This piece keeps a 1.4 m tall rain sampler from falling sideways. It lies on a concrete base 1.4 m wide, behind the machine's post.

Datum: the middle of the back plate's rear face, at ground level.

- The back plate is aluminium, 150 mm wide and 145 mm high. The piece is joined to its rear face.
- Two M10 nuts with 20 mm washers sit on that face at height 112 mm, 52 mm each side. A spanner must reach them.
- It is held to the concrete by M10 anchors, which go in from above.
- A side gust makes an overturning moment of 260 N m. Assume that this piece takes all of it.
- Rain and wet leaves lie round it all year.
- 100 are needed a year.

The piece needs one face flat on the concrete for anchors and one upright against the back plate. Angle gives both without a fold or a weld, so I saw 60 × 60 × 4 mm angle in 6061-T6 to 915 mm.

The two anchor holes are 11 mm, 380 mm each side of the middle and 35 mm out from the heel, so a washer clears the upright flange. Each anchor then sees 260 / 0.76 = 342 N.

Bending is worst at the back plate's edge, 75 mm from the middle: 342 N × 0.305 m = 104 N m. The section modulus at the upright flange's top edge is 3.75 cm³, so the stress is 28 MPa, low even beside a weld.

The upright flange ends at 60 mm, well under the nuts at 112 mm. An open section holds no water. The joint under it does, though, and wet concrete is alkaline and eats bare aluminium. So after welding, and before it is anchored, the whole underside gets two coats of bitumen paint, and so does the back plate's lower edge, which stands on the same concrete.

The part in build123d (millimetres):

```python
"""Cross leg, from the brief's datum: X points to the rear, Y up and Z along the leg."""

from build123d import *

MIN = (Align.MIN, Align.MIN)
CLEAR = {2: 2.4, 3: 3.4, 4: 4.5, 5: 5.5, 6: 6.6, 8: 9, 10: 11}
CROSS_ANGLE, CROSS_WALL, CROSS_LENGTH = 60, 4, 915
CROSS_ANCHOR_X, CROSS_ANCHOR_Y = 35, 380


def angle_bar(size, wall, length):
    with BuildPart() as bar:
        with BuildSketch():
            Rectangle(size, wall, align=MIN)
            Rectangle(wall, size, align=MIN)
        extrude(amount=length / 2, both=True)
    return bar.part


# After welding, the underside gets two coats of bitumen paint, since wet concrete eats bare aluminium
with BuildPart() as leg:
    add(angle_bar(CROSS_ANGLE, CROSS_WALL, CROSS_LENGTH))
    with BuildSketch(Plane.XZ):
        with Locations((CROSS_ANCHOR_X, -CROSS_ANCHOR_Y), (CROSS_ANCHOR_X, CROSS_ANCHOR_Y)):
            Circle(CLEAR[10] / 2)  # for M10 ground anchors
    extrude(amount=-CROSS_WALL, mode=Mode.SUBTRACT)

result = leg.part
```
